On a bench drill, a belt pulley is clamped on top of the sleeve that drives the spindle. The nut for it is to be designed. Heights are in mm from the pulley's seat for the nut.
- The sleeve has a left-hand M18 x 1.5 thread from −1 to 10, where it ends.
- The seat is the floor of a recess 53 across and 4 deep.
- The nut presses the pulley and two bearing rings against the sleeve's shoulder. Flats on the sleeve take the torque.
- With the drill up, the spindle's end stands level with the sleeve's end, inside its 12.5 bore. Nothing may close that bore.
- It turns at up to 2,490 rpm, under a cover 32 above the seat.
- An ordinary spanner must undo it for service.
- 5,000 a year.

The sleeve sets the thread, M18 x 1.5 left-hand, and the spindle inside it rules out a closed cap. So this is an open hexagon nut.

It is 10 mm high and ends level with the sleeve, which gives it up to 10 / 1.5 = 6.7 turns of thread. It also stands 6 mm above the rim of the recess, where an open spanner can grip it. The hexagon is 24 mm across flats, with 3 mm of metal outside the thread at its thinnest.

Since the sleeve's flats carry the torque, the nut only clamps, and free-cutting steel is strong enough. Hexagon bar brings the flats with it, so nothing has to be milled: the bar is sawn, both sides are faced and chamfered, and the thread is cut. With both faces alike, it can be put on either way up. A 5 µm zinc coat keeps off rust.

The part in build123d (millimetres):

```python
"""Pulley nut."""

import math
from build123d import *

PULLEY_NUT = (24, 10, 18, 1.5)  # across flats, height, left-hand thread, pitch
CUT = Mode.SUBTRACT


def polar(r, angle):
    return r * math.cos(math.radians(angle)), r * math.sin(math.radians(angle))


def outline(points, plane=Plane.XY):
    """A closed outline; a third number rounds that corner."""
    with BuildSketch(plane) as sketch:
        Polygon(*[p[:2] for p in points], align=None)
        for u, v, r in (p for p in points if len(p) == 3):
            fillet(sketch.vertices().sort_by_distance((u, v, 0))[0], r)
    return sketch.sketch


def turned(points, mode=Mode.ADD):
    """Revolves (radius, z) about z."""
    revolve(outline(points, Plane.XZ), Axis.Z, mode=mode)


def barrel(d, start, end, mode=Mode.ADD):
    way = Vector(end) - Vector(start)
    with Locations(Plane(start, z_dir=way)):
        Cylinder(d / 2, way.length, align=(Align.CENTER, Align.CENTER, Align.MIN), mode=mode)


def post(d, zs, at=(0, 0), mode=Mode.ADD):
    barrel(d, (*at, zs[0]), (*at, zs[1]), mode)


def hexagon(flats, zs, mode=Mode.ADD):
    extrude(outline([polar(flats / math.sqrt(3), 60 * k) for k in range(6)], Plane.XY.offset(zs[0])), zs[1] - zs[0], mode=mode)


def hexagon_head(flats, height):
    corner, edge = flats / math.sqrt(3) + 0.01, 0.06 * flats
    hexagon(flats, (0, height))
    turned([(0, 0), (flats / 2 - 0.01, 0), (corner, edge), (corner, height - edge), (flats / 2 - 0.01, height), (0, height)], Mode.INTERSECT)


with BuildPart() as nut:
    hexagon_head(*PULLEY_NUT[:2])
    post(PULLEY_NUT[2], (0, PULLEY_NUT[1]), mode=CUT)

result = nut.part
```
